A child's infrared remote needs its rear shell, which holds the cells and closes the case.

- Datum: the plane where front and rear part, and the bottom end. The outline is the front's: a round head of 28.5 mm radius centred 77 mm up, tapering to 33 mm wide at the bottom.
- The front's 5.5 mm bosses end 0.8 mm behind the datum plane at x ±8, height 4.6, and x ±14.3, height 92. Screws 2.6 x 8 come from behind.
- The circuit board's rear face lies 2.8 mm in front of the plane. Nothing else holds the board against its rubber key mat.
- Two AA cells, up to 14.5 x 50.5 mm, in series. Their three strip contacts are 0.2 mm thick, 7 mm wide at springs and 8 at plus plates, with 4 mm tags. A reversed cell must not touch a plus plate; pips are up to 5.5 mm wide.
- The cover's M3 screws enter inserts on the middle line at heights 15 and 81, each with a 6 x 0.5 mm washer.
- At most 20 mm deep, for small hands. 100,000 a year.

The cells set the depth. A bay 15 mm deep with a 1.5 mm floor leaves just over 1 mm to the parting plane, so the shell is 17.6 mm deep. The cells stand upright, side by side, in a bay of 55.4 x 30.2 mm, which fits the narrow handle.

It is an ABS injection moulding with 1.6 mm walls and everything drawn front to back. The bay opens to the rear, as do the four screw wells.

At the bay's ends, grooved guards hold the contacts upright. In front of each plus plate they leave 6 mm: a pip enters, a flat base doesn't. Slots in the floor take the tags, which are bent over behind it.

Six thin props, 2.6 mm across at their tips, run from the bay's floor to the board. Closing the case presses the board on its mat, so that the board needs no screws. The props end 3.1 mm in front of the parting plane, 0.3 mm past where the board's rear face lies on an unsqueezed mat. Props that just reached that face would give no squeeze, and a board 0.16 mm thin, within the usual 10%, would lie loose; now even that one is pressed by 0.14 mm.

The squeeze carries the board and its keys 0.3 mm forward. The keys' skirts clear the inner edges of the front's openings by only 0.14 mm, and would rub there and lose some travel. A 0.4 mm chamfer on those edges is therefore asked of the front's designer.

Two bosses take 4 mm brass inserts, as the cover is opened often. A shallow recess over each clears the washer.

The model, in CadQuery:

```python
"""Remote back."""

import math
import cadquery as cq

RIB = 1.5
DRAFT = 0.6
PIN_DRAFT = 1
PLAY = 0.2  # of a running fit
BOSS_D = 5.5
CLEAR = 2.9
INSERT_D = 4
INSERT_L = 4
RETAINER = (6, 0.5)
TUBE_D, WELL_D, FLOOR, LIP = 8.2, 5.4, 2, 0.8  # a screw lies down a well, whose lip locates the boss of the other shell
CELL_PITCH = 15
BAY_HALF = 27.7
BAY_DEPTH = 15
CONTACT_W = 7
CONTACT_TAG = (4, 4.5)
GUARD_GAP, GUARD_W, GUARD_PROUD, GUARD_H = 6, 2.5, 1, 9.5  # only a cell's pip, at most 5.5 across and at least 1 high, reaches the plate between two guards
GUARD_LAP, GUARD_GROOVE = 1, 0.3  # each edge of a contact's leg lies so far behind a guard, in a groove so wide
PLUS_W = GUARD_GAP + 2 * GUARD_LAP
BOARD_T = 1.6
REMOTE_HEAD_Z, REMOTE_HEAD_R, REMOTE_FOOT, REMOTE_CORNER = 77, 28.5, 16.5, 5
REMOTE_FACE, REMOTE_BACK, REMOTE_WALL = -8, 17.6, 1.6
REMOTE_POSTS = [(side * x, z) for side in (-1, 1) for x, z in ((8, 4.6), (14.3, 92))]
REMOTE_BAY_Z, REMOTE_DOOR_SCREW = 48, 33
REMOTE_PROPS = [(side * x, z) for side in (-1, 1) for x, z in ((7, 27), (7, 50), (9.5, 67.5))]
REMOTE_STUD = 1
REMOTE_SQUEEZE = 0.3  # of the key mat, more than a thin board takes away
BOTH = (-1, 1)


def pegs(spots, root, tip, d, draft=0):
    """Pins, bosses or bores along y at each (x, z), d across at the root; the draft widens them toward the tip."""
    length, up = tip - root, cq.Vector(0, 1, 0)
    solids = []
    for x, z in spots:
        base = cq.Vector(x, root, z)
        if draft:
            solids.append(cq.Solid.makeCone(d / 2, d / 2 + length * math.tan(math.radians(draft)), length, base, up))
        else:
            solids.append(cq.Solid.makeCylinder(d / 2, length, base, up))
    return cq.Workplane("XY").newObject(solids)


def rib(root, tip, x0, x1, z0, z1):
    """A wall of four sides along y, at size at its root, narrowing toward its tip."""
    return (
        cq.Workplane("ZX", origin=((x0 + x1) / 2, root, (z0 + z1) / 2))
        .rect(abs(z1 - z0), abs(x1 - x0))
        .extrude(tip - root, taper=DRAFT)
    )


def pocket(root, tip, x0, x1, z0, z1):
    """A pocket of four sides along y, at size at its root, widening toward its tip."""
    grow = 2 * (tip - root) * math.tan(math.radians(DRAFT))
    return (
        cq.Workplane("XZ", origin=((x0 + x1) / 2, tip, (z0 + z1) / 2))
        .rect(abs(x1 - x0) + grow, abs(z1 - z0) + grow)
        .extrude(tip - root, taper=DRAFT)
    )


def guard_pair(end, z, width):
    """Two grooved ribs, which hold a contact's leg of that width against the bay's end."""
    gap, edge = width / 2 - GUARD_LAP, width / 2 + PLAY
    groove = pocket(-1, GUARD_H + 1, end * (BAY_HALF - GUARD_GROOVE), end * (BAY_HALF + 2), z - edge, z + edge)
    return [
        rib(-0.5, GUARD_H, end * (BAY_HALF - GUARD_PROUD), end * (BAY_HALF + 1), z + side * gap, z + side * (gap + GUARD_W)).cut(groove)
        for side in BOTH
    ]


def bay():
    """The pocket for two AA cells, with a low rib between them, and guards that hold the contacts and keep a reversed cell off the plus plate."""
    half = CELL_PITCH + 0.1
    body = pocket(0, BAY_DEPTH + 1, -BAY_HALF, BAY_HALF, -half, half)
    body = body.cut(cq.Workplane("XY").box(36, 3.9, 1.2).translate((0, 0.95, 0)))
    # the end at which its pip lies, z of each cell
    for end, z in ((1, -CELL_PITCH / 2), (-1, CELL_PITCH / 2)):
        for guard in (*guard_pair(end, z, PLUS_W), *guard_pair(-end, z, CONTACT_W)):
            body = body.cut(guard)
    return body


def bay_walls():
    half = CELL_PITCH + 0.1 + RIB
    return pocket(-RIB, BAY_DEPTH + 1, -BAY_HALF - RIB, BAY_HALF + RIB, -half, half)


def contact_slots():
    return (
        cq.Workplane("ZX", origin=(0, -RIB - 1, 0))
        .rarray(CELL_PITCH, 2 * BAY_HALF - 1.1, 2, 2)
        .rect(CONTACT_TAG[0] + PLAY, 1.1)
        .extrude(RIB + 2)
    )


def in_remote(part):
    """A part of the bay, at its place in the remote."""
    return part.rotate((0, 0, 0), (0, 1, 0), 90).translate((0, REMOTE_BACK - BAY_DEPTH, REMOTE_BAY_Z))


REMOTE_DOOR_SCREWS = [(0, REMOTE_BAY_Z + side * REMOTE_DOOR_SCREW) for side in BOTH]
REMOTE_MAT_Y = REMOTE_FACE + REMOTE_WALL + REMOTE_STUD


def remote_body(wall):
    depth, r, foot = REMOTE_BACK - wall, REMOTE_HEAD_R - wall, REMOTE_FOOT - wall
    rise = REMOTE_HEAD_Z - wall
    lean = math.degrees(math.asin(r / math.hypot(foot, rise)) - math.atan2(foot, rise))
    outline = (
        cq.Sketch()
        .arc((0, REMOTE_HEAD_Z), r, -lean, 180 + 2 * lean)
        .segment((-foot, wall))
        .segment((foot, wall))
        .close()
        .assemble()
        .vertices("<Y")
        .chamfer(REMOTE_CORNER - 0.55 * wall)
        .reset()
        .vertices(cq.selectors.BoxSelector((-50, -1, -1), (50, 2 * REMOTE_CORNER, 1)))
        .fillet(4 - wall)
        .reset()
    )
    return (
        cq.Workplane(cq.Plane(origin=(0, -wall / 8, 0), xDir=(-1, 0, 0), normal=(0, 1, 0)))
        .placeSketch(outline)
        .extrude(depth + wall / 8, taper=1)
        .faces(">Y")
        .edges()
        .fillet(2.6 - wall)
    )


board_back = REMOTE_MAT_Y + 1 + BOARD_T
posts = pegs(REMOTE_POSTS, 0, LIP + 20, TUBE_D, PIN_DRAFT)
props = pegs(REMOTE_PROPS, board_back - REMOTE_SQUEEZE, REMOTE_BACK - BAY_DEPTH - 0.5, 2.6, PIN_DRAFT)

cavity = (
    remote_body(REMOTE_WALL)
    .cut(posts)
    .cut(in_remote(bay_walls()))
    .cut(pegs(REMOTE_DOOR_SCREWS, REMOTE_BACK - 7.5, REMOTE_BACK, 2 * INSERT_D, DRAFT))
)
shell = remote_body(0).cut(cavity).union(props)  # they press the board on the key mat

# Each well, the seat for the boss, and its screw hole
shell = (
    shell.cut(pegs(REMOTE_POSTS, LIP + FLOOR, LIP + 65, WELL_D, PIN_DRAFT))
    .cut(pegs(REMOTE_POSTS, -LIP, LIP, BOSS_D + PLAY))
    .cut(pegs(REMOTE_POSTS, 0, LIP + 2 * FLOOR, CLEAR))
)

# For an insert, and the washer that keeps the screw in the door
shell = (
    shell.cut(pegs(REMOTE_DOOR_SCREWS, REMOTE_BACK - INSERT_L - 2, REMOTE_BACK + 1, INSERT_D))
    .cut(pegs(REMOTE_DOOR_SCREWS, REMOTE_BACK - RETAINER[1], REMOTE_BACK + 1, RETAINER[0] + 2 * PLAY))
)

result = shell.cut(in_remote(bay())).cut(in_remote(contact_slots()))
```
